This body joins the pole, fixed handle and lever pivot of a long-reach pruner. Datum: pole axis x, forward; y up to the pivot at (0, 55.5); z sideways.

- Pole: 26 mm tube, rear end at x = 60, removable; an M6 × 40 knob screw crosses it at (90, −7.5).
- Fixed handle: tube of 25.4 mm bore, axis from (−73, 24.3) rearward, rising 0.8°; held by a 4.2 mm tapping screw 11 mm along that axis, from the −z side.
- Lever: 5 mm plate at z = 0, turning 44.5° on a 10 mm bolt in two 10 × 16 × 8 bushes, leaving below. Open, its front edge must stop at x = 33, y = 15.
- Drive pin: 6 mm, at (18.4, 10.1) when open, inserted sideways. Two rods, 12.2 mm overall, run from it into the pole.
- Bumper stem: 6.5 mm, underside, x = −61.
- Strap wire: 1.6 mm, pivoting at (58, 20.5).
- Loads: 250 N across the handle, 488 mm along it; 3.2 kN pole thrust, balanced at the pivot.
- Outdoors; 12,000 a year.

Three axes and an enclosed lever have to be held in one piece, and 12,000 a year pays for a die. I cast it in A380 aluminium with slides, then machine the seats.

The handle tube goes over a 90 mm spigot with four low ribs, which grip the bore without machining. At its root, 250 N × 488 mm = 122 N m. With 25.1 mm outside and a 14.6 mm core that gives about 90 MPa, and an R3 fillet eases the corner.

The pole sits in a 26.1 mm bore against a shoulder at x = 60, which takes the thrust. A 1.6 mm slit lets the knob screw squeeze the socket. The screw has about 10 mm of thread in a boss on the opposite wall.

The chamber is open below for the lever, with a backed rib inside as its open stop. The bushes sit in reamed 16 mm seats. A hexagonal pocket keeps the pivot bolt from turning, and a round hole in one side lets the drive pin in.

The model, in FreeCAD:

```python
"""Housing."""

import FreeCAD as App
import Part
from FreeCAD import Vector
from math import copysign, cos, pi, radians, sin, tan

OUTER_START = 60
RIB_GRIP = 0.04
PIVOT_Y = 55.5
BOLT_AF = 16
BEARING_D = 16
BEARING_SEAT = 10
HEAD_BOSS = 13
BARREL = [  # x, bottom, widest line, top, half width, fullness
    (-73, 9.5, 24.3, 39, 14.8, 2), (-50, 9.5, 24.3, 39.5, 14.8, 2.1), (-28, 8, 22, 39, 14.3, 2.6),
    (-5, 5, 19, 37, 14, 2.9), (18, -2, 14, 35, 14, 2.9), (40, -10, 7, 31, 14.5, 2.7),
    (62, -14.8, 1, 23.5, 15.3, 2.2), (85, -15.7, 0, 17.5, 15.5, 2), (100, -15.5, 0, 15.8, 15.5, 2), (107, -15.4, 0, 15.4, 15.4, 2)]
FIN = [(-58, 34), (-27, 51, 40), (0, 83, 20), (24, 53, 30), (62, 27, 60), (99, 14.5), (99, 0), (60, 0), (-40, 20)]
PANEL = [(-34, 24), (-25, 42, 20), (-1, 86, 13), (26, 34, 20), (44, 12), (-20, 16)]
FIN_HALF, PANEL_HALF = 8, 10.5
CHAMBER = [(-47, -25), (-46, 9), (-41.5, 13), (-41, 32, 3), (5, 31), (40, 24), (61, 15), (61.7, -11), (67, -16), (67.5, -25)]  # open below
SLOT = [(-39, 10), (-38.3, 39, 2), (-24, 49.5), (0, 78, 16), (22.5, 50), (60.8, 24, 2), (61.2, 10)]
STOP_RIB = [(32.85, 12.6), (35.5, 12.6), (36.4, 50), (31.9, 50)]  # the open lever rests on it
STOP_WEB = [(34, 12.6), (63, 12.6), (63, 50), (34, 50)]  # backs the rib
RIDGE_POCKET = [(63.3, 15.1, 1), (81, 15.1, 1), (81, 17.8, 1), (63.3, 23.3, 1)]  # far side
DIE_DRAFT = 1.5
GATE_FLAT = -15.6  # where the gate is trimmed
SPIGOT_D, SPIGOT_L, SPIGOT_SCREW_X = 25.1, 90, 11  # inside the fixed handle
SPIGOT_ROOT_R, SPIGOT_RIB_R = 3, 4  # four low ribs make it tight in the tube
SPIGOT_SCREW_PILOT = 3.4
SOCKET_D, SLIT_W = 26.1, 1.6  # slit below, so that the knob screw clamps the pole
KNOB_AT, KNOB_SEAT, KNOB_THREAD, KNOB_HOLE, KNOB_L = (90, -7.5), 17, 6, 6.6, 40
KNOB_SPOT = -12.7  # spot face in the socket's far wall, where the thread begins
BUMPER_X = -61
BUMPER_STEM = 6.5
BAIL_AT = (58, 20.5)
BAIL_HOLE, BAIL_BOSS = 2.5, 10.8
HANDLE_D, HANDLE_WALL = 28, 1.3
RAKE = 0.8
CRANK = 49
CRANK_ANGLE = 22

X, Y, Z = Vector(1, 0, 0), Vector(0, 1, 0), Vector(0, 0, 1)


def aim(r, angle, centre=(0, 0)):
    return centre[0] + r * cos(radians(angle)), centre[1] + r * sin(radians(angle))


CRANK_AT = aim(CRANK, 270 + CRANK_ANGLE, (0, PIVOT_Y))
FIXED = App.Placement(Vector(BARREL[0][0], BARREL[0][2], 0), App.Rotation(Z, 180 - RAKE))  # X runs down the fixed handle


def outline(corners, across=X, up=Y):
    """A closed wire from corners (x, y) or (x, y, radius)."""
    points = [across * c[0] + up * c[1] for c in corners]
    bends = []
    for i, corner in enumerate(corners):
        point = points[i]
        if len(corner) == 2:
            bends.append((point,))
            continue
        radius = corner[2]
        back = (points[i - 1] - point).normalize()
        ahead = (points[(i + 1) % len(points)] - point).normalize()
        half_angle = back.getAngle(ahead) / 2
        inward = (back + ahead).normalize()
        reach = radius / tan(half_angle)
        middle = point + inward * (radius / sin(half_angle) - radius)
        bends.append((point + back * reach, middle, point + ahead * reach))

    edges = []
    for bend, following in zip(bends, bends[1:] + bends[:1]):
        if len(bend) == 3:
            edges.append(Part.Arc(*bend).toShape())
        edges.append(Part.LineSegment(bend[-1], following[0]).toShape())
    return Part.Wire(edges)


def slab(corners, half):
    """A prism along Z, `half` to each side."""
    return Part.Face(outline(corners)).translated(Vector(0, 0, -half)).extrude(Vector(0, 0, 2 * half))


def drafted(corners, half, y, draft=DIE_DRAFT):
    """A prism along Z, `half` to each side at height y, that narrows upward by the draft."""
    section = outline(
        [(side * (half - (h - y) * tan(radians(draft))), h) for side, h in ((1, -40), (1, 80), (-1, 80), (-1, -40))], Z, Y
    )
    wedge = Part.Face(section).translated(Vector(-200, 0, 0)).extrude(Vector(400, 0, 0))
    return slab(corners, 2 * half).common(wedge)


def turned(corners, across=X, axis=Z):
    """A solid of revolution from corners (radius, place along the axis[, corner radius])."""
    return Part.Face(outline(corners, across, axis)).revolve(Vector(0, 0, 0), axis, 360)


def cone(r1, r2, height, at):
    return Part.makeCone(r1, r2, height, Vector(*at), Z)


def drill(at, d, along=(0, 0, -1), depth=40):
    """The tool for a round hole."""
    return Part.makeCylinder(d / 2, depth, Vector(*at), Vector(*along))


def barrel_section(x, bottom, widest, top, half, fullness):
    bulge = lambda v: copysign(abs(v) ** (2 / fullness), v)
    turns = [(k + 0.5) * pi / 10 for k in range(20)]
    points = [Vector(x, widest + bulge(cos(t)) * (top - widest if cos(t) > 0 else widest - bottom), half * bulge(sin(t))) for t in turns]
    curve = Part.BSplineCurve()
    curve.interpolate(Points=points, PeriodicFlag=True, Parameters=[float(k) for k in range(21)])
    return Part.Wire([curve.toShape()])


def housing_cores():
    """The rooms for the lever (open below), in the spigot, for the pole as cast, and in the ridge"""
    below = (
        drafted(SLOT, 5.6, 30)
        .fuse(drafted(CHAMBER, 9.6, 5))
        .cut(slab(STOP_RIB, 12))
        .cut(drafted(STOP_WEB, 1.4, STOP_WEB[0][1], -DIE_DRAFT))
    )
    rear = turned(
        [(0, -SPIGOT_L - 1), (10.6, -SPIGOT_L - 1), (10.1, -SPIGOT_L / 2), (7.3, 0), (7, 33), (0, 33)], Y, X
    ).translated(Vector(BARREL[0][0], BARREL[0][2] + 0.5, 0))
    front = turned([(0, OUTER_START + 0.3), (11.7, OUTER_START + 0.3), (12.8, 108), (0, 108)], Y, X)
    floor = outline(RIDGE_POCKET)
    mouth = floor.makeOffset2D(20 * tan(radians(2.5)), 2).Wires[0]
    ridge = Part.makeLoft([
        floor.translated(Vector(0, 0, 4.5)),
        mouth.translated(Vector(0, 0, 4.5 - 20)),
    ], True)
    return below, rear, front, ridge


def housing_casting():
    casting = Part.makeLoft([barrel_section(*row) for row in BARREL], True, False, False, 8)
    casting = casting.cut(Part.makeBox(400, 10, 100, Vector(-200, GATE_FLAT - 10, -50)))
    for corners, half, edge in ((FIN, FIN_HALF, 5.5), (PANEL, PANEL_HALF, 3)):
        plate = slab(corners, half)
        rims = [e for e in plate.Edges if e.BoundBox.ZLength < 1]
        casting = casting.fuse(plate.makeFillet(edge, rims))

    r, crest = SPIGOT_D / 2, HANDLE_D / 2 - HANDLE_WALL + RIB_GRIP
    ribs = Part.makeCompound([
        Part.makeCylinder(SPIGOT_RIB_R, SPIGOT_L - 2, Vector(*aim(crest + 0.1 - SPIGOT_RIB_R, angle), 0))
        for angle in (45, 135, 225, 315)
    ])
    ribs = ribs.common(turned([(0, 0), (crest, 0), (crest, SPIGOT_L - 5), (r - 0.1, SPIGOT_L - 2), (0, SPIGOT_L - 2)]))
    spigot = turned(
        [(0, -1), (r + 2, -1), (r + 2, -0.3), (r, 0.9, SPIGOT_ROOT_R), (r, SPIGOT_L - 1.5), (r - 0.6, SPIGOT_L), (0, SPIGOT_L)]
    ).fuse(ribs)
    spigot.Placement = FIXED * App.Placement(Vector(0, 0, 0), App.Rotation(Y, 90))
    casting = casting.fuse(spigot)

    knob_boss = turned([(0, KNOB_SEAT - KNOB_L), (6.1, KNOB_SEAT - KNOB_L), (6.9, 0), (6.1, KNOB_SEAT), (0, KNOB_SEAT)])
    casting = casting.fuse(knob_boss.translated(Vector(*KNOB_AT, 0)))
    casting = casting.cut(cone(2.3, 1.9, 9, (*KNOB_AT, KNOB_SEAT - KNOB_L)))  # cored lead of the tapped hole
    casting = casting.fuse(cone(11.2, 12, HEAD_BOSS - FIN_HALF + 2, (0, PIVOT_Y, -HEAD_BOSS)))
    bail_boss = turned([(0, -BAIL_BOSS), (3.3, -BAIL_BOSS), (4.3, -5), (4.3, 5), (3.3, BAIL_BOSS), (0, BAIL_BOSS)])
    casting = casting.fuse(bail_boss.translated(Vector(*BAIL_AT, 0)))

    for core in housing_cores():
        casting = casting.cut(core)

    # keeps the bolt's head from turning
    flats = BOLT_AF + 0.6
    hexagons = [
        outline([aim(across_flats / 2 / cos(pi / 6), 60 * k, (0, PIVOT_Y)) for k in range(6)]).translated(Vector(0, 0, z))
        for across_flats, z in ((flats, -BEARING_SEAT), (flats + 2 * 4 * tan(radians(3)), -BEARING_SEAT - 4))
    ]
    casting = casting.cut(Part.makeLoft(hexagons, True))
    # cored, then reamed; the washer has a recess to follow the bush into
    r = BEARING_D / 2
    bearing = turned([(0, -12), (r - 0.5, -12), (r - 1, 0), (r - 0.5, BEARING_SEAT), (r + 0.5, BEARING_SEAT), (r + 0.8, 12), (0, 12)])
    casting = casting.cut(bearing.translated(Vector(0, PIVOT_Y, 0)))
    return casting.cut(cone(5.6, 5.1, 10, (*CRANK_AT, -18)))  # way in for the clevis pin


result = (
    housing_casting()
    .cut(drill((OUTER_START, 0, 0), SOCKET_D, (1, 0, 0), 50))
    .cut(Part.makeBox(50, 10, SLIT_W, Vector(60, -20, -SLIT_W / 2)))
    .cut(drill((0, PIVOT_Y, 20), BEARING_D))
    .cut(drill((*BAIL_AT, 20), BAIL_HOLE))
    .cut(drill((BUMPER_X, 0, 0), BUMPER_STEM, (0, 1, 0), BARREL[0][2]))
    .cut(drill((*KNOB_AT, KNOB_SPOT), KNOB_HOLE, (0, 0, 1)))
    .cut(drill((*KNOB_AT, 0), KNOB_THREAD))
    .cut(drill(FIXED.multVec(Vector(SPIGOT_SCREW_X, 0, 0)), SPIGOT_SCREW_PILOT))
    .removeSplitter()
)
Part.show(result)
```
